Twenty of these are needed a year, two for each bench stand of a small soft arm: one is the deck that carries the arm and its equipment, the other lies turned over as the foot. From the centre, with y to the rear, the arm's clamp enters with a 35.6 mm pilot and takes M3 screws at 24 mm radius on a 30° pitch; other M3 screws hold an air manifold at (±15, 75.5) and (±29, 69), a circuit board at (-75.5, ±15) and (-63, ±43), a panel at (63, ±43) and a cable clip at (90, 36), and the laboratory wants spare points along the front. Two rear legs, whose flanges begin 57 mm from the centre in both x and y, embrace the corners in a seat for a 208.5 mm square, with threads at (±64, 78), (±78, 64) and (±96, 96), and a 150 N push comes down at (63, 8).

A flat piece with 66 holes, wanted twenty times a year, is printed in PETG with the visible face on the bed. It is 208 mm square, which leaves 0.25 mm to the legs' seats, and 10 mm thick.

With 1 mm skins over a sparse core, the 150 N push 49 mm in front of the legs gives about 17 MPa over the width of one leg, so a solid plate is not needed.

The 36 mm centre hole leaves the pilot 0.2 mm of play on the radius. The equipment's hole group is repeated on all four sides, which leaves ten free points along the front. Each small hole has a 4 mm pocket, 5 mm deep, for a threaded insert.

Leg screws sit in counterbores 4 mm deep, so their 3 mm heads stay below the surface and the turned-over foot lies flat. All four corners are drilled alike.

CAD program (CadQuery, mm):

```python
"""Plate. z = 0 is the face toward the legs."""

import cadquery as cq

PLATE_SIZE, PLATE_CORNER, ARM_HOLE = 208, 3, 36
PLATE_THICK = 10
RING_HOLES, RING_HOLES_AT = 12, 24
HOLE_GROUP = [(75.5, 15), (66.5, 15), (69, 29), (55.5, 23), (63, 43)]  # mirrored on all four sides
LEG_SCREWS = [(64, 78), (78, 64), (96, 96)]  # in each corner
CORD_CLIP_HOLE, BLIND_DEPTH = (90, 36), 8.5  # a blind hole in the deck, beside the panel
SCREW_HOLE = 3.4
COUNTERBORE_D, COUNTERBORE_DEPTH = 6.2, 4
INSERT_D = 4
INSERT_POCKET = 5
LEAD_IN = 0.4


def both_sides(points):
    return [(x, s * y) for x, y in points for s in (-1, 1)]


def quarters(points):
    return [p for x, y in points for p in ((x, y), (-y, x), (-x, -y), (y, -x))]


GRID_HOLES = quarters(both_sides(HOLE_GROUP))

# Upside down, the same piece is the foot plate
plate = (
    cq.Workplane("XY")
    .rect(PLATE_SIZE, PLATE_SIZE)
    .extrude(PLATE_THICK)
    .edges("|Z")
    .fillet(PLATE_CORNER)
    .faces(">Z")
    .workplane(origin=(0, 0, PLATE_THICK))
    .hole(ARM_HOLE)
    .faces(">Z")
    .edges()
    .chamfer(LEAD_IN)
)

plate = (
    plate.faces(">Z")
    .workplane(origin=(0, 0, PLATE_THICK))
    # each small hole takes an insert from above
    .polarArray(RING_HOLES_AT, 0, 360, RING_HOLES)
    .cboreHole(SCREW_HOLE, INSERT_D, INSERT_POCKET)
    .pushPoints(GRID_HOLES)
    .cboreHole(SCREW_HOLE, INSERT_D, INSERT_POCKET)
    .pushPoints([CORD_CLIP_HOLE])
    .cboreHole(SCREW_HOLE, INSERT_D, INSERT_POCKET, BLIND_DEPTH)
    .pushPoints(quarters(LEG_SCREWS))
    .cboreHole(SCREW_HOLE, COUNTERBORE_D, COUNTERBORE_DEPTH)
)

result = plate
```
